A sliding drawer with twelve disk drives needs a lid, which is also the outside of a 2U server, with the next server 2 mm above. Measure x from the centre, y from the drawer's front edge and depth down from the lid's outer face. The drawer's side flanges lie 1 mm down, from x ±214 to ±222.5, with 3.1 mm rivet holes at x ±218.8 and y 28, 112 and 184. Three upright 1 mm partitions at x −107, 0 and 107 have 6 mm wide tabs pointing up at y 36, 62, 98 and 152. Their upper edges lie 1 mm down as far back as y 43, and 1.4 mm down behind that. Drives reach to 2.2 mm down; the fronts of their carriers, and the blanks that fill empty slots, reach to 1.5 mm down, but no farther back than y 55.2. Latch housings fill the front corners from x ±215 outward, back to y 20.5. Another drawer's lid starts at y 199. The loaded drawer weighs 12 kg and hangs from its sides when open; 20,000 a year.

The lid closes pan and partitions into a box, which keeps the hanging drawer from twisting. It is a stamped sheet of 1 mm galvanised steel, 445 mm wide, from y 1 to 197.5.

Nothing may stand above it, so every joint is sunk. Six countersunk rivets hold it to the side flanges. The partitions' tabs pass through slots of 1.2 x 6.2 mm. The three rear tabs of each partition end in round dips 0.4 mm deep, where their staked heads, 0.35 mm high, stay below the surface. The front tab only locates.

The dips leave 0.8 mm over the drives. Two long beads of the same depth stiffen the rear part. The front corners are notched back to y 21 to clear the latch housings. Edges that hands meet are broken by 0.2 mm.

The model, in CadQuery:

```python
"""Lid of the drawer.

x runs from the centre, y from the drawer's front edge, and z up: the lid's outer face is at z = HEIGHT.
Only FRONT (that front edge) and HOUSING_Y (the back of the latch housings) are measured from the face of the rack posts.
"""

from math import radians, tan
import cadquery as cq

T = 1
BREAK = 0.2
HEIGHT = 86.8
ROOF = HEIGHT - T
FRONT = -22
BAY = 198
COLUMN = 107
BAY_IN = 2 * COLUMN - T / 2
BAY_OUT, FLANGE_X = BAY_IN + T, 222.5
DIVIDERS = (-COLUMN, 0, COLUMN)
TOP_RIVET_X, TOP_RIVET_Y, TOP_DIP = 218.8, (28, 112, 184), 0.4
TAB = 6
PLAIN_TAB = 36
STAKED_TABS = (62, 98, 152)
HOUSING_Y = -1.5
SIDES = (-1, 1)


def emboss(sheet, places, l, w, h, r=None):
    """Presses dips down into the sheet: a flat floor of l x w (round, l across, without r), walls at 45 degrees."""

    def outline(more):
        if r:
            return cq.Sketch().rect(l + 2 * more, w + 2 * more).vertices().fillet(r + more)
        return cq.Sketch().circle(l / 2 + more)

    mound = (
        cq.Workplane("XY", origin=(0, 0, ROOF - h))
        .placeSketch(outline(0), outline(h).moved(cq.Location(cq.Vector(0, 0, h))))
        .loft(ruled=True)
    )
    for x, y in places:
        sheet = sheet.union(mound.translate((x, y, 0)))
    for x, y in places:
        sheet = sheet.cut(mound.translate((x, y, T)))
    return sheet


# sheet with its front corners notched
depth = BAY - 0.5 - 1
notch = HOUSING_Y - FRONT + 0.5
top = (
    cq.Workplane("XY", origin=(0, 1 + depth / 2, ROOF))
    .rect(2 * FLANGE_X, depth)
    .extrude(T)
    .edges("|Z")
    .fillet(1)
)
top = top.cut(
    cq.Workplane("XY", origin=(0, 0, ROOF))
    .pushPoints([(side * (BAY_OUT + 5.2), notch / 2) for side in SIDES])
    .rect(10, notch)
    .extrude(T)
)

# Breaks the cut edges on both faces. Seats of fasteners are cut afterwards and stay square.
top = top.faces("|Z").edges().chamfer(BREAK)

top = emboss(top, [(x, y) for x in DIVIDERS for y in STAKED_TABS], 11, 11, TOP_DIP)
top = emboss(top, [(side * 98, 165) for side in SIDES], 190, 2, TOP_DIP, r=0.9)

# tab slots
top = top.cut(
    cq.Workplane("XY", origin=(0, 0, ROOF - TOP_DIP))
    .pushPoints([(x, y) for x in DIVIDERS for y in (PLAIN_TAB, *STAKED_TABS)])
    .rect(T + 0.2, TAB + 0.2)
    .extrude(T + TOP_DIP)
)

# countersinks: 120 degrees, 0.6 deep
top = (
    top.faces(">Z")
    .workplane(origin=(0, 0, HEIGHT))
    .pushPoints([(side * TOP_RIVET_X, y) for side in SIDES for y in TOP_RIVET_Y])
    .cskHole(3.1, 3.1 + 2 * 0.6 * tan(radians(60)), 120)
)

result = top
```
